In a stamp that can repeat its numbers, this wheel counts ten strokes and then lets a 1.2 mm wide steel feeler sink to 6.6 mm from the shaft's axis; the feeler also turns it, one tenth of a turn a stroke, and moves backward as it sinks. The wheel runs on a 4.95 mm shaft in a space 2.1 mm wide, as one of a stack of wheels that shares 0.15 mm of end play. From its left side, the feeler spans either 0 to 1.2 mm, where it must never sink, or 1.5 to 2.7 mm, where it also overhangs a neighbouring wheel with teeth of 10.5 mm radius that it may turn only on the tenth stroke. A 1 mm wide spring nose, 0.54 to 1.54 mm from the left side, holds each position. Yearly quantity: 60,000.

Two toothed tracks side by side suit a zinc die casting, since all teeth open along the axis. It is coppered and nickelled, and the 5 mm bore is reamed for 0.05 mm of clearance.

Both tracks have ten teeth of 11.3 mm radius with faces 0.5 mm high. At a face's root the radius is 10.8 mm, so a feeler pushing there stays 0.3 mm above the neighbour's teeth.

The left track, 1 mm wide, has no deep notch and holds the feeler up for good. The right one has a single notch down to 6.6 mm. Its floor spans 20°, because the feeler travels backward while it sinks. Behind the floor a ramp lifts the feeler out again.

The wheel is 2.07 mm wide, which leaves 0.03 mm for plating. Hollows behind the tooth faces seat the spring nose; at the deep notch, which has none, the left track's hollow alone holds it.

CAD program (CadQuery, mm):

```python
"""Decade wheel."""

from math import cos, radians, sin
import cadquery as cq

SHAFT_D = 5
WHEELS = 10
PITCH = 4
FIRST_X = -21.5
HUB_D = 8
PLATING = 0.03
TOOTH = 0.5
UNDERCUT, CREST_ARC, FLANK_ARC, HOLLOW = 0.25, 4, 6, 0.9  # degrees of a tooth's face, crest and flank; depth of the detent's seat
TOOTH_ANGLE = 121.2
DECADE_X = FIRST_X + WHEELS * PITCH
DECADE_R = 11.3
DECADE_TRACKS = [(0, 1), (10, 1.1)]
REPEAT_X = DECADE_X + sum(width for _, width in DECADE_TRACKS)
DECADE_FLOOR = 20
FEELER_DEEP = 6.6


def polar(r, angle):
    return r * sin(radians(angle)), r * cos(radians(angle))


def outline(*corners):
    """A polygon; a third number rounds that corner."""
    points = [c[:2] for c in corners]
    shape = cq.Sketch().polygon(points + points[:1])
    for x, y, radius in (c for c in corners if len(c) == 3):
        shape = shape.vertices(cq.NearestToPointSelector((x, y, 0))).fillet(radius).reset()
    return shape


def tooth(radius, teeth, face):
    """The corners of the gap behind a face: its undercut tip, its root, the detent's hollow, and the top of the next tooth's flank."""
    shoulder = face - 360 / teeth + CREST_ARC
    return polar(radius, face - UNDERCUT), polar(radius - TOOTH, face), polar(radius - HOLLOW, shoulder + FLANK_ARC), polar(radius, shoulder)


def ratchet(radius, teeth, every, deep, floor, relief=0, ramp=0):
    """Each so many teeth have a deep notch, with a floor of so many degrees, a crowned ramp (on a radial wall, if its height is given),
    and a tip relieved by so many degrees for the leaning feeler. All have the same shoulder for the detent."""
    corners = []
    for k in range(teeth):
        face = TOOTH_ANGLE - k * 360 / teeth
        tip, root, hollow, shoulder = tooth(radius, teeth, face)
        if every and k % every == 0:
            crown = polar(radius - ramp, face - floor) if ramp else polar((deep + radius) / 2, face - floor - (360 / teeth - CREST_ARC - floor) / 3)
            corners += [polar(radius, face + relief), polar(deep + 3, face), polar(deep, face), polar(deep, face - floor), (*crown, 6)]
        else:
            corners += [tip, root, hollow]
        corners.append((*shoulder, 0.5))
    return outline(*corners)


def tracked(radius, teeth, tracks, width, **notch):
    """Ratchets side by side, on a hub of that width."""
    start = 0
    wheel = cq.Workplane("YZ").circle(HUB_D / 2).extrude(width)
    for every, track in tracks:
        wheel = wheel.union(
            cq.Workplane("YZ", origin=(start, 0, 0))
            .placeSketch(ratchet(radius, teeth, every, FEELER_DEEP, **notch))
            .extrude(min(track, width - start))
        )
        start += track
    return wheel


DECADE_W = REPEAT_X - DECADE_X - PLATING


def decade_casting():
    return tracked(DECADE_R, 10, DECADE_TRACKS, DECADE_W, floor=DECADE_FLOOR, relief=2)


casting = decade_casting()

result = casting.faces(">X").workplane(origin=(0, 0, 0)).hole(SHAFT_D)
```
